Please design the frame around a quadcopter's gimbal camera. It carries the roll motor's hanger and stops the roll at 50° each way. Datum: where roll and pitch axes cross; x across, y aft, z up. The frame's underside is at z = 11.

Interfaces, all M2:
- posts up to the suspension at (±23.3, -2) and (±23.3, 30)
- posts hanging below at (±23.3, -10)
- the hanger, under the frame, at (±7, 30.5)

Moving parts:
- The yoke's back leg is a bar, 10 mm high, centred on the roll axis, from y = 11.5 to 15, with a round seat of 15 mm on the axis. It reaches 13 mm to one side and 21 to the other.
- The corners of the yoke's side leg, which carries the camera, sweep 22.3 mm from the roll axis. The camera's body is a barrel 21 mm across on the pitch axis. Its domed end, on the other side, sweeps 21.3 mm from the roll axis, and its front edge sweeps 13.8 mm from the pitch axis.

The roll motor gives 12 mN m at most. It hangs on soft dampers, so keep it light. Volume is 200 a year.

I make the stop part of the frame, so it costs no extra piece. A tongue points forward from the rear bar, over the yoke's back leg. At 50° the leg's upper edge must meet the tongue's lower corner at z = 11, which puts that corner at (11 - 5 / cos 50°) / tan 50° = 2.7 mm from the centre. The tongue is therefore 5.4 mm wide. It ends 0.3 mm beyond the leg's front face, so the leg strikes it over its full thickness.

Contact is about 10 mm from the axis, so 12 mN m gives 1.2 N. For that, 2 mm phenolic laminate is enough, and it is light. It is routed in one set-up.

The opening is 41.4 mm wide. At this height the side leg's corners reach 19.4 mm from the centre, which leaves 1.3 mm, and on the other side the camera's domed end reaches 18.3 mm, which leaves 2.4 mm. The front bar begins at y = -11.5, which leaves about 2 mm to the camera's front edge as it swings up, and 1 mm to the barrel at full roll. Side rails are 5.3 mm wide round the post holes, and the rear bar is 18 mm deep, to seat the hanger.

The part in CadQuery (millimetres):

```python
"""Gimbal guard. A frame round the camera. Its rear bar carries the hanger, and a tongue that the yoke's back leg meets at each end of the roll.
Here the roll and pitch axes cross at y = -176, and z = 0 is the frame's underside, 11 mm above them."""

import math
import cadquery as cq

EYE = cq.Vector(0, -176, 105.5)
ROLL_RANGE = (-45, 45)
OVERRUN = 5
PANCAKE_H = 7
YOKE_T = 3.5
YOKE_Y = 11.5
YOKE_NECK = 10
YOKE_BACK = YOKE_Y + YOKE_T
HANGER_Y = YOKE_BACK + PANCAKE_H
HANGER_SCREWS = [(side * 7, EYE.y + HANGER_Y + 8.5) for side in (1, -1)]
GIMBAL_PLATE_T = 2
GUARD_Z = 116.5
GIMBAL_HALF, POST_X = 26, 23.3
POSTS = [(side * POST_X, y) for y in (-178, -146) for side in (1, -1)]
GUARD_PINS = [(side * POST_X, -186) for side in (1, -1)]


def both_sides(half):
    return [*half, *((-x, y) for x, y in reversed(half))]


stop, bar, tip = math.radians(ROLL_RANGE[1] + OVERRUN), EYE.y + YOKE_BACK + 2, EYE.y + YOKE_Y - 0.3
tongue = (GUARD_Z - EYE.z - YOKE_NECK / 2 / math.cos(stop)) / math.tan(stop)

opening = (
    cq.Workplane("XY")
    .polyline(both_sides([(20.7, EYE.y - 11.5), (20.7, bar), (tongue, bar), (tongue, tip)]))
    .close()
    .extrude(GIMBAL_PLATE_T)
)
opening = opening.edges("|Z").filter(lambda e: abs(e.Center().y - tip) > 0.01).fillet(2)
opening = opening.edges("|Z").filter(lambda e: abs(e.Center().y - tip) < 0.01).fillet(0.3)

guard = (
    cq.Workplane("XY")
    .polyline(both_sides([(16, EYE.y - 15), (GIMBAL_HALF, -189), (GIMBAL_HALF, -141)]))
    .close()
    .extrude(GIMBAL_PLATE_T)
    .edges("|Z")
    .fillet(2.5)
    .cut(opening)
    .pushPoints([*POSTS, *GUARD_PINS, *HANGER_SCREWS])
    .circle(1.1)
    .cutBlind(GIMBAL_PLATE_T)
)

result = guard
```
